A battery case needs a closure on which the next case lands flat, with up to 485 kg in the stack; we build 22,000 cases a year. From the middle of the tower's footprint at the closure's underside, it rests on rims at y −181 to −169 and 183 to 195, with 17×2.5 mm slots at (±90,−173) and (±90,187), and on side ledges from x ±268 (from x 254 at the post at x 263), between walls at x ±293.5; M5 posts with 9 mm shoulders hold it at (277,−152), (−277,±152) and (263,152), and 16 mm tongues whose tips lean in to x ±288 rise past it at y ±170. A 28×88 mm connector at (238,−48) floats 1.5 mm on 6 mm shoulders at y −48±56, live links lie 6 mm below under an insulating film, and a hand pressing the top or a long wall with 200 N must not bring earthed metal onto them.

Everything above has to land flat, so I keep this a plain sheet of 1.5 mm steel DC01 and put every feature through or below it. At 22,000 a year one die pierces, lances and blanks it in a single stroke; then it is powder coated, with the seats under the posts' shoulders masked bare, because the lid is earthed through them.

Posts hold only its corners, and the long walls could bow between them. Four lanced tabs, 16 mm wide, therefore hook 5.25 mm down into the rims and tie the middle of both walls, with 0.5 mm of play. How far 200 N bends the sheet is to be tested; the film lies between it and the links.

Notches reach in to x ±287, so the lid drops past the tongues' tips. The front ones run out to the edge, because only a 1.7 mm sliver would remain there.

The connector has 1.8 mm all round. Its shoulders run in 9 mm holes and stop it after 1.5 mm, before it touches the sheet.

The part in FreeCAD (millimetres):

```python
"""Lid."""

import math
import FreeCAD as App
import Part
from FreeCAD import Vector

SIDES = (1, -1)
CORNERS = [(sx, sy) for sx in SIDES for sy in SIDES]
WIDTH = 590
DEPTH = 390
X_OUT, Y_OUT = WIDTH / 2, DEPTH / 2
CLEAR = {3: 3.4, 4: 4.5, 5: 5.5, 6: 6.6, 16: 17.5}  # ISO 273 clearance holes
T = 1.5
SEAM = 0.3
FASCIA_D = 14
X_IN = X_OUT - T
Y_FRONT = FASCIA_D - Y_OUT
LID_TAB_X = 90
LID_TAB_IN = 8
LID_TAB_W = 16
LID_TAB_L = 6
LID_TABS = [(sx * LID_TAB_X, y) for sx in SIDES for y in (Y_OUT - LID_TAB_IN, Y_FRONT + LID_TAB_IN)]
JOINT_Y = 170
TONGUE_W = 16
TONGUE_NOTCH = 6.5
POST_X = 277
POST_Y = 152
KEY_SHIFT = 14
TERMINAL_Y = 55
BLOCK_Y = 12
ROW_Y = 85
INNER_Y = ROW_Y - TERMINAL_Y
CONN_X, CONTACT_Y, SERIES_Y = 238, 30, BLOCK_Y - INNER_Y
CONN_Y = SERIES_Y - CONTACT_Y
SHROUD_W = 28
SHROUD_L = 88
SHROUD_R = 7
FLOAT = 1.5
FLOAT_Y = 56
SHOULDER_D = 6


def rect(u0, u1, v0, v1, r=0):
    """A rectangle between its edges, with corners of radius r."""
    return oblong(abs(u1 - u0), abs(v1 - v0), r, (u0 + u1) / 2, (v0 + v1) / 2)


def oblong(w, h, r=0, u=0, v=0):
    """A rectangle about its middle, with corners of radius r."""
    x, y = w / 2 - r, h / 2 - r
    centres = [Vector(u + sx * x, v + sy * y, 0) for sx, sy in ((1, 1), (-1, 1), (-1, -1), (1, -1))]
    if not r:
        return Part.Face(Part.makePolygon(centres + centres[:1]))
    edges = []
    for i, c in enumerate(centres):
        arc = Part.makeCircle(r, c, Vector(0, 0, 1), 90 * i, 90 * (i + 1))
        out = (Vector(0, r, 0), Vector(-r, 0, 0), Vector(0, -r, 0), Vector(r, 0, 0))[i]
        edges += [arc, Part.makeLine(c + out, centres[(i + 1) % 4] + out)]
    return Part.Face(Part.Wire(edges))


def disc(d, u=0, v=0):
    return Part.Face(Part.Wire(Part.makeCircle(d / 2, Vector(u, v, 0))))


def pad(a, b, face):
    """Extrudes a face along Z from a to b."""
    return face.translated(Vector(0, 0, a)).extrude(Vector(0, 0, b - a))


def cut(shape, a, b, *faces):
    return shape.cut([pad(a, b, f) for f in faces])


def holes(shape, a, b, d, places):
    return cut(shape, a, b, *[disc(d, *p) for p in places])


def about(centre, places):
    return [(centre[0] + u, centre[1] + v) for u, v in places]


POSTS = [(sx * POST_X - KEY_SHIFT * (sx == sy == 1), sy * POST_Y) for sx, sy in CORNERS]
CONN = (CONN_X, CONN_Y)
FLOAT_SCREWS = [(0, s * FLOAT_Y) for s in SIDES]


def shroud(grow):
    """The outline of the connector's shroud, larger all round by grow."""
    return oblong(SHROUD_W + 2 * grow, SHROUD_L + 2 * grow, SHROUD_R + grow)


def socket_seat(shape, z0, z1):
    """The lid's openings for the floating connector and its two shoulders"""
    shape = cut(shape, z0, z1, shroud(FLOAT + 0.3).translated(Vector(CONN_X, CONN_Y, 0)))
    return holes(shape, z0, z1, SHOULDER_D + 2 * FLOAT, about(CONN, FLOAT_SCREWS))


lid = pad(0, T, rect(SEAM - X_IN, X_IN - SEAM, Y_FRONT + SEAM, Y_OUT, 1))
lid = socket_seat(lid, 0, T)
lid = cut(lid, 0, T, *[oblong(2 * TONGUE_NOTCH, TONGUE_W + 2, 1, sx * X_IN, sy * JOINT_Y) for sx, sy in CORNERS])
lid = cut(lid, 0, T, *[oblong(2 * TONGUE_NOTCH, TONGUE_W, 0, s * X_IN, Y_FRONT) for s in SIDES])
lid = holes(lid, 0, T, CLEAR[6], POSTS)
for x, y in LID_TABS:  # lanced
    lid = cut(lid, 0, T, rect(x - LID_TAB_W / 2, x + LID_TAB_W / 2, y, y - math.copysign(LID_TAB_L, y)))
    lid = lid.fuse(pad(T / 2 - LID_TAB_L, T, oblong(LID_TAB_W, T, 0, x, y)))

result = lid.removeSplitter()
Part.show(result)
```
